Both sides of a robot's shoulder are closed by plastic covers. Each needs a seal that keeps out hosed water and brief flooding.

- The cover's rim is drawn tightly round two circles: 65 mm radius at (0, 0) and 50 mm radius at (107, 0).
- The casting offers a flat land 8.5 mm wide inside that rim. On one side the motor plate's pocket narrows it to 6.3 mm, near (115, ±43).
- Six M3 screws at (-47.7, ±37.2), (76, ±50.3) and (147, ±21.5). Each runs in a steel sleeve, 4.6 mm across, that is fixed in the cover and holds it 1 mm off the casting.
- The cover's wall is 2.5 mm thick and flexes if pressed hard.
- Nothing may show outside the rim.
- Fitters take the covers off to change belts.
- 800 seals a year, the same for both sides.

A thin plastic cover can't press hard between its screws, so the seal must be soft. Closed-cell EPDM foam, 1.5 mm thick, is squeezed by a third when the sleeves touch the casting. It doesn't soak up water and recovers after the cover has been off.

The band is 4.7 mm wide and starts 0.3 mm inside the rim, so it doesn't show. The 2.5 mm wall presses on the outer 2.2 mm of it, and the other 2.5 mm is to spare. The band ends 5 mm inside the rim, so it stays on the land even where that is only 6.3 mm wide.

The screws stand only 4.5 mm inside the rim. A 4.6 mm hole there would reach 6.8 mm in and cut through the band's inner edge at 5 mm. So the band widens round each screw into a lug of 5 mm radius, which leaves 2.7 mm of foam on the inner side, 1.7 mm of it on the land, and 1.9 mm on the outer.

The shape is the same above and below its long axis, so one gasket turned over serves the other side. At 800 a year a simple steel-rule die pays, and it cuts outline, window and holes in one stroke.

The part in build123d (millimetres):

```python
"""Turret gasket."""

import math
from types import SimpleNamespace as Sizes
from build123d import *

def polar(r, angle):
    return r * math.cos(math.radians(angle)), r * math.sin(math.radians(angle))


def pairs(*points):
    """Each point with its mirror image across x."""
    return [(x, s * y) for x, y in points for s in (1, -1)]


GASKET = 1.5
LIMITER = (4.6, 3.6)
COVERS = dict(
    turret=Sizes(rim=[(0, 0, 65), (107, 0, 50)], crown=[(0, 0, 48), (73, 0, 44)], high=25, skirt=4, m=3, land=8.5,
                 screws=pairs(polar(60.5, 142), (76, 50.3), (147, 21.5))),
    arm=Sizes(rim=[(0, 0, 53), (168, 0, 53)], crown=[(2, 0, 40), (165, 0, 40)], high=27, skirt=7, m=3, land=8.5,
              screws=[(-48.5, 0), *pairs((5, 48.5), (163, 48.5)), (216.5, 0)]),
    belt=Sizes(rim=[(3.5, 0, 44), (312, -30, 14), (312, 30, 14)], crown=[(3.5, 0, 35), (270, -6, 14), (270, 6, 14)], high=22, skirt=9, m=3, land=5,
               screws=pairs((11, 40), (78, 40), (150, 40), (256, 40), (316, 37))))
COVERS["wire"] = Sizes(**{**vars(COVERS["belt"]), "crown": [(3.5, 0, 35), (300, -22, 12), (300, 22, 12)], "high": 13, "skirt": 4})


def hull(circles, inset=0.0):
    """The taut outline round circles (x, y, r) that are listed anticlockwise."""
    if len(circles) == 1:
        return Pos(*circles[0][:2]) * Wire.make_circle(circles[0][2] - inset)
    after = circles[1:] + circles[:1]
    ways = [math.atan2(b[1] - a[1], b[0] - a[0]) - math.acos((a[2] - b[2]) / math.dist(a[:2], b[:2])) for a, b in zip(circles, after)]
    on = lambda c, way: (c[0] + (c[2] - inset) * math.cos(way), c[1] + (c[2] - inset) * math.sin(way))
    edges = []
    for k, (a, b) in enumerate(zip(circles, after)):
        middle = ways[k - 1] + (ways[k] - ways[k - 1]) % math.tau / 2
        edges += [Edge.make_three_point_arc(on(a, ways[k - 1]), on(a, middle), on(a, ways[k])), Edge.make_line(on(a, ways[k]), on(b, ways[k]))]
    return Wire(edges)


def circles(points, r):
    return [(x, y, r) for x, y in points]


def outward(points, rim):
    """For each point, the way to the nearest place on the rim."""
    ways = [(rim.closest_points(Vertex(x, y, 0))[0] - Vector(x, y)).normalized() for x, y in points]
    return [(way.X, way.Y) for way in ways]


def flat(outline, thickness, holes=(), windows=()):
    """A plate inside a wire, less round holes (points, diameter) and windows (wires)."""
    with BuildPart() as plate:
        with BuildSketch():
            add(Face(outline))
            for window in windows:
                add(Face(window), mode=Mode.SUBTRACT)
            for points, d in holes:
                with Locations(*points):
                    Circle(d / 2, mode=Mode.SUBTRACT)
        extrude(amount=thickness)
    return plate.part


def gasket(outer, inner, screws, m):
    with BuildSketch() as opening:
        add(Face(inner))
        for (x, y), (dx, dy) in zip(screws, outward(screws, outer)):
            add(Face(hull(circles([(x, y), (x + 20 * dx, y + 20 * dy)], m + 2))), mode=Mode.SUBTRACT)
    return flat(outer, GASKET, [(screws, LIMITER[0])], [opening.faces().sort_by(SortBy.AREA)[-1].outer_wire()])


name = "turret"

cover = COVERS[name]

result = gasket(hull(cover.rim, 0.3), hull(cover.rim, 5), cover.screws, cover.m)
```
